- Open half of a toy tank's gearbox: it carries the motor and the inner ends of all gear axes, and holds grease. A lid closes it.
- Datum: z outward from the motor's mounting face, x from the output shaft toward the motor.
- Motor at x = 47: 6.2 mm nose, two M2 screws 7.5 mm either side of it across the case.
- Output bush at x = 0: 9 mm across, 6 mm long, from z = -1.6.
- Steel pins, 2 × 18 mm, at x = 17 and 32, starting at z = 2.
- Largest gears: 28.7 mm across at x = 0, 24.7 mm at x = 17 and 32; the gears end at z = 17.8.
- In the hull it stands on two bosses at x = -12 and 27.5, z = -5. Their tops are 1.15 mm below the shaft's axis, with pilots for 2.6 mm screws.
- Torque on the shaft: 0.12 N m, 0.44 in a jam. A child leaning on the wheel loads this bush with 70 N.
- 200,000 a year.

Gear centres decide how this gearbox runs, so every bore opens toward the same side of the mould. One core then carries the pins for all of them. The piece is an ABS box, 74.5 by 33.6 mm and 18.5 mm deep, with 1.6 mm walls that clear the largest gear by at least 0.6 mm.

The bush presses into an 8.92 mm bore, 0.08 mm tight, in a 12 mm boss that stands out on both sides of the floor. Its 70 N spread over 9 × 6 mm is 1.3 MPa. The gear pins slip into 2.02 mm bores, and short bosses round them set the height of the gears.

Two ears reach back over the hull's bosses, with gussets on both sides. They run along the draw, so they need no side core. Their slots are open at the end. A jam of 0.44 N m, held over 39.5 mm between the ears, pulls on one of the two screws with 11 N.

Four corner posts take the lid's screws and are cored from both ends to avoid thick plastic.

The model, in CadQuery:

```python
"""Gear case."""

import math
import cadquery as cq

SIDES = (-1, 1)
DRAFT = math.tan(math.radians(0.6))
WALL = 2
THIN = 1.6
ROOT_R = WALL / 4  # at the roots of ribs, bosses and steps; where two walls meet, the inside radius is half the wall
SMALL_PILOT = 1.85
MODULE = 0.5
PINION_TEETH, GEAR_TEETH, OUTPUT_TEETH = 12, 48, 56
SECOND_AT = MODULE * (PINION_TEETH + OUTPUT_TEETH) / 2
FIRST_AT = SECOND_AT + MODULE * (PINION_TEETH + GEAR_TEETH) / 2
MOTOR_AT = FIRST_AT + MODULE * (PINION_TEETH + GEAR_TEETH) / 2
FIRST_Z = (4.4, 6.9, 11.6)
SECOND_Z = (7.6, 11.1, 17.8)
CASE_ENDS, CASE_HALF, CASE_DEEP, CASE_R = (-17, 57.5), 16.8, 18.5, 4.3
CASE_SCREWS = [(x, s * (CASE_HALF - CASE_R)) for x in (CASE_ENDS[0] + CASE_R, CASE_ENDS[1] - CASE_R) for s in SIDES]
EARS = (-12, 27.5)
EAR_HOLE = 5
EAR_HALF = 1.15
BUSH_D = 9
BUSH_LONG = 6
BUSH_Z = (-1.6, 18)
BUSH_BOSS = 12
PIN_D = 2
PIN_Z = 2
MOTOR_HOLES = 7.5


def post(x, y, root, tip, d):
    """A drafted boss or core pin along z, d across at its tip."""
    high = abs(tip - root)
    return cq.Workplane(obj=cq.Solid.makeCone(
        d / 2 + high * DRAFT, d / 2, high, cq.Vector(x, y, root), cq.Vector(0, 0, tip - root)))


def cored(x, y, mouth, floor, d):
    """A drafted hole along z, d across at its mouth."""
    return post(x, y, mouth, floor, d - 2 * abs(floor - mouth) * DRAFT)


def seat(x, y, z0, z1, d, land):
    """A moulded hole along z with a straight land of 3 that starts at z = land; from there it opens by the draft."""
    levels = sorted({round(z, 3) for z in (z0, land, land + 3, z1)})
    side = [(d / 2 + max(land - z, z - land - 3, 0) * DRAFT, z) for z in levels]
    return (
        cq.Workplane("XZ", origin=(x, y, 0))
        .polyline([(0, z0), *side, (0, z1)])
        .close()
        .revolve(360, (0, 0), (0, 1))
    )


def rib(x0, x1, y0, y1, root, tip):
    """A drafted rib or pocket along z; x and y are its sizes at the tip."""
    long, wide, more = abs(x1 - x0), abs(y1 - y0), abs(tip - root) * DRAFT
    return (
        cq.Workplane("XY", origin=((x0 + x1) / 2, (y0 + y1) / 2, root))
        .rect(long + 2 * more, wide + 2 * more)
        .workplane(offset=tip - root)
        .rect(long, wide)
        .loft(ruled=True)
    )


def across(points, x0, x1):
    """A polygon of (y, z) drawn from x0 to x1."""
    return cq.Workplane("YZ", origin=(x0, 0, 0)).polyline(points).close().extrude(x1 - x0)


def case_outline(less, z):
    return (
        cq.Sketch()
        .rect(CASE_ENDS[1] - CASE_ENDS[0] - 2 * less, 2 * (CASE_HALF - less))
        .vertices()
        .fillet(CASE_R - less)
        .moved(cq.Location(cq.Vector(0, 0, z)))
    )


def case_block(less, floor):
    """The drafted case outline from the floor up to the rim, smaller by less all round."""
    return (
        cq.Workplane("XY", origin=(sum(CASE_ENDS) / 2, 0, 0))
        .placeSketch(case_outline(less + (CASE_DEEP - floor) * DRAFT, floor), case_outline(less, CASE_DEEP))
        .loft(ruled=True)
    )


cavity = case_block(THIN, THIN).faces("<Z").edges().fillet(THIN / 2)
case = case_block(0, 0).cut(cavity)

for x, y in CASE_SCREWS:
    case = case.union(post(x, y, 1, CASE_DEEP, 5.8))

case = (
    case.union(post(0, 0, 0, BUSH_Z[0] - 1.4, BUSH_BOSS))
    .union(post(0, 0, 1, BUSH_Z[0] + BUSH_LONG - 0.2, BUSH_BOSS))
    .union(post(FIRST_AT, 0, 1, FIRST_Z[0] - 0.15, 4.4))
    .union(post(SECOND_AT, 0, 1, SECOND_Z[0] - 0.15, 4.4))
)
# roots of the three bosses on the floor
case = case.edges(
    cq.selectors.BoxSelector((-1, -1, THIN - 0.1), (FIRST_AT + 1, 1, THIN + 0.1))
).fillet(ROOT_R)

for x in EARS:  # slotted ears with gussets
    case = case.union(rib(x - 4.4, x + 4.4, 0.05 - EAR_HALF, EAR_HALF - 0.05, 0, -EAR_HOLE - 4))
    gusset = across([(-5, 0), (-EAR_HALF, -EAR_HOLE - 4), (EAR_HALF, -EAR_HOLE - 4), (5, 0)], x - 5, x + 5)
    for s in SIDES:
        case = case.union(gusset.intersect(rib(x + s * 3.4, x + s * 4.4, -6, 6, 0, -EAR_HOLE - 4)))
    case = case.cut(rib(x - 1.4, x + 1.4, -2, 2, -EAR_HOLE - 5, 1.4 - EAR_HOLE))

case = case.cut(seat(0, 0, BUSH_Z[0], 6, BUSH_D - 0.08, BUSH_Z[0]))
for x in (FIRST_AT, SECOND_AT):
    case = case.cut(seat(x, 0, PIN_Z - 0.1, 9, PIN_D + 0.02, PIN_Z - 0.1))

motor_holes = (
    cq.Workplane("XY", origin=(MOTOR_AT, 0, -1))
    .circle(6.3 / 2)
    .pushPoints([(0, s * MOTOR_HOLES) for s in SIDES])
    .circle(2.2 / 2)
    .extrude(4)
)
case = case.cut(motor_holes)

for x, y in CASE_SCREWS:
    for end, d in ((CASE_DEEP, SMALL_PILOT), (-0.5, 3)):
        case = case.cut(cored(x, y, end, CASE_DEEP / 2, d))

result = case
```
